A battery case's panel receptacle needs a conductor to carry 200 A, and 5 kA for 20 ms, from a plug's sprung contact to a ring lug inside. Along its axis from the wall's outer face, the lug (8.4 mm hole, M8 nut) seats 20 mm inwards; nylon moulded round the conductor from 18.5 to 7 mm inwards, 18 mm in outside diameter at its inner end, must seal to it for IP67 and hold it against the nut's torque and a 75 N push; outwards, contact leaves with a 7.7 mm waist, made for an 8 mm pin, touch it at 7 mm, and a 7.6 mm finger-guard cap seats at 10 mm, its split 2.9 mm stem reaching back 5.9 mm, with 3.7 mm barbs that catch 4.65 mm behind the seat. It works at −40 to 125 °C for 200 matings, and 100,000 are needed a year.

One piece of copper from contact to stud leaves no joint inside the wall. I turn it from hard-drawn bar, because annealed copper yields near 70 MPa and an M8 thread of 36.6 mm² would stretch at 2.6 kN. Over half the bar becomes chips, but turning also cuts both grooves. Silver plating keeps the contact faces conductive.

The 14.5 mm collar stands 1.5 mm out of the nylon, so the nut clamps the lug on copper and not on plastic that creeps. Two flats 11 mm apart, and an 11 mm square nearer the plug, stop it turning. Between them, nylon shrinks into a 10 mm diameter groove, which takes the 75 N push. Nylon alone in the groove couldn't be relied on to seal for IP67: it doesn't bond to copper, and from 23 to 125 °C it grows about 10 × 102 × (60 − 17) × 10⁻⁶ = 0.04 mm more across the groove, which would open a leak path once the moulded-in squeeze has crept away. So after plating, the groove's floor gets a band of heat-resistant rubber sealant, 0.1 mm thick, all round, which dries before moulding. I choose a grade that sticks to both silver and nylon: it then has to stretch by only 0.04 / 2 = 0.02 mm a side, a fifth of its thickness.

The cap's hole is 3 mm, with a 3.8 mm groove for the barbs. That leaves 39 mm² of copper, or 200 / 39 = 5.1 A/mm², over only 1.5 mm. The end tapers to 7.6 mm, below the leaves' waist, so they ride up a slope and not a square edge.

The part in build123d (millimetres):

```python
"""Pin."""

from build123d import *

EDGE = 0.3
STUD_D = 8
STUD_L = 13.5
STUD_CHAMFER = 0.8
COLLAR_D, COLLAR_AF, COLLAR_X, COLLAR_CHAMFER = 14.5, 11, -20, 0.4
COLLAR_END = -8  # from the anchor groove to here it is square, and takes the stud nut's torque
ANCHOR_D, ANCHOR_W, ANCHOR_X = 10, 1.5, -16  # groove that the plastic fills, over a 0.1 mm band of rubber sealant
PIN_D, PIN_END = 8, 10
TIP_D, TIP_DEPTH, TIP_GROOVE_D, TIP_GROOVE_W, TIP_LEDGE = 3, 6.5, 3.8, 1.5, 4.5  # grooved hole for the cap
CAP_D = 7.6
STUD_END = COLLAR_X - STUD_L
LOW = (Align.MIN, Align.MIN)


def block(xs, ys, zs):
    """A box between these limits."""
    low, high = zip(*map(sorted, (xs, ys, zs)))
    return Solid.make_box(*(Vector(high) - Vector(low)), Plane(low))


stud, collar, pin, hole, groove = STUD_D / 2, COLLAR_D / 2, PIN_D / 2, TIP_D / 2, TIP_GROOVE_D / 2
with BuildPart() as part:
    with BuildSketch(Plane.XZ):
        with BuildLine():
            Polyline((STUD_END, 0), (STUD_END, stud - STUD_CHAMFER), (STUD_END + STUD_CHAMFER, stud), (COLLAR_X, stud),
                     (COLLAR_X, collar - COLLAR_CHAMFER), (COLLAR_X + COLLAR_CHAMFER, collar), (COLLAR_END, collar),
                     (COLLAR_END, pin), (PIN_END - 2 * EDGE, pin),
                     (PIN_END, CAP_D / 2), (PIN_END, hole), (PIN_END - TIP_DEPTH, hole), (PIN_END - TIP_DEPTH, 0), close=True)
        make_face()
        with Locations((ANCHOR_X, ANCHOR_D / 2)):
            Rectangle(ANCHOR_W, collar, align=LOW, mode=Mode.SUBTRACT)
        with Locations((PIN_END - TIP_LEDGE - TIP_GROOVE_W, 0)):
            Rectangle(TIP_GROOVE_W, groove, align=LOW, mode=Mode.SUBTRACT)
    revolve(axis=Axis.X)
    for side in (-1, 1):
        flat = (side * COLLAR_AF / 2, side * COLLAR_D)
        add(block((COLLAR_X, COLLAR_END), flat, (-collar, collar)), mode=Mode.SUBTRACT)
        add(block((ANCHOR_X, COLLAR_END), (-collar, collar), flat), mode=Mode.SUBTRACT)

result = part.part
```
